- Front anchor for the bolt on which a wheelchair's caster rocker swings.
- It stands on a 6 mm steel plate with a 24.2 mm hole. Datum: the plate's front face; the rocker lies behind.
- An M16 bolt comes from the rear along the axis, and its tip ends 1 mm behind the datum.
- The bolt clamps the steel core of a rubber bush, 24 mm outside and 16.2 inside, against this part, 17 mm behind the datum.
- The rocker's hub, 48 mm in diameter, begins 18 mm behind the datum and turns 8 degrees each way. It mustn't rub.
- When the casters stall at a kerb: about 3 kN across the axis and 1.5 kN along it.
- 400 a year, exposed to spray.

The bolt needs more thread than a 6 mm plate can give, so the part is a tapped boss, turned from S235 and welded to the plate.

A 24 mm spigot, 6 mm long, fills the plate's hole and sets the axis before welding. Behind it a 40 mm collar, 11 mm long, spreads the load on the plate and gives the weld a good circumference. The thread runs through all 17 mm, of which the bolt fills 16, one full diameter.

The collar's end face is the stop for the bush's core. It leaves 1 mm to the turning hub, so only the core is clamped and the rubber takes the swing. A 0.5 mm chamfer breaks the collar's rear edge.

CAD program (FreeCAD, mm):

```python
"""Rocker boss. z runs to the rear along the bolt's axis; z = 0 is the plate's rear face, 6 mm behind the datum."""

import FreeCAD as App
import Part
from FreeCAD import Vector

BULKHEAD = 6
REAR_BULKHEAD_X = 243
ROCKER_HUB_X = 261
ROCKER_CORE_D = 24


def turned(*profile):
    """A profile of (radius, z) revolved about z."""
    points = [Vector(r, 0, z) for r, z in profile]
    face = Part.Face(Part.makePolygon(points + points[:1]))
    return face.revolve(Vector(0, 0, 0), Vector(0, 0, 1), 360)


def make_rocker_boss():
    spigot, end = ROCKER_CORE_D / 2, ROCKER_HUB_X - 1 - REAR_BULKHEAD_X - BULKHEAD
    return turned((8, -BULKHEAD), (spigot, -BULKHEAD), (spigot, 0), (20, 0), (20, end - 0.5), (19.5, end), (8, end))


result = make_rocker_boss()
Part.show(result)
```
